A drone's video transmitter runs hot and has no fan, so it needs a seat that leads its heat into the air under the frame. With the transmitter's centre as datum, its M2 screws stand on a 25.5 mm or a 20 mm square, and its flat underside must touch the seat. The seat lies on a 3 mm plate with a window 14.6 mm wide and 33 mm long, open to the air below, and the plate is 31 mm wide there. It has to stay on the plate when the transmitter is taken off. Its load is only the transmitter's weight; 3,000 are needed a year.

The section is the same from end to end, so the part is sawn from a 6063 extrusion and drilled in a jig, with no mould or milling. The base is 30 x 31 mm and 2 mm thick, so it ends 0.5 mm inside the plate's edge on each side.

Five fins, 1.4 mm thick at 3.1 mm pitch, span 13.8 mm and drop through the 14.6 mm window. They are 4.5 mm high, so they stand 1.5 mm out below the plate. Their flanks add 5 x 2 x 4.5 x 31 = 1,395 mm² of surface. The temperature that this gives is to be tested.

Both transmitter patterns are drilled 2.2 mm. Two more holes at x = ±11.5, on the cross axis, hold the sink itself and leave both patterns free. Their countersinks are 4.9 mm, so that 4.5 mm M2 heads lie 0.2 mm under the face and the transmitter still touches it.

The model, in CadQuery:

```python
"""Heat sink."""

import cadquery as cq

M2_CLEAR = 2.2
VTX_PATTERNS = (20, 25.5)
SINK_W, SINK_L, SINK_T, FINS, FIN_T, FIN_H, FIN_PITCH = 30, 31, 2, 5, 1.4, 4.5, 3.1
SINK_SCREW_X = 11.5  # its own two screws leave both transmitter patterns free
SINK_HEAD_D, SINK_HEAD_SUNK = 4.5, 0.2  # ISO 10642 M2; the heads lie under the face that the transmitter rests on
SINK_CSK_D = SINK_HEAD_D + 2 * SINK_HEAD_SUNK

# a base with fins under it
piece = (
    cq.Workplane("XY")
    .box(SINK_W, SINK_L, SINK_T, centered=(True, True, False))
    .rarray(FIN_PITCH, 1, FINS, 1)
    .rect(FIN_T, SINK_L)
    .extrude(-FIN_H)
)

piece = piece.faces(">Z").workplane(origin=(0, 0, SINK_T))
for pitch in VTX_PATTERNS:
    piece = piece.rarray(pitch, pitch, 2, 2).hole(M2_CLEAR)

result = piece.pushPoints([(-SINK_SCREW_X, 0), (SINK_SCREW_X, 0)]).cskHole(M2_CLEAR, SINK_CSK_D, 90)
```
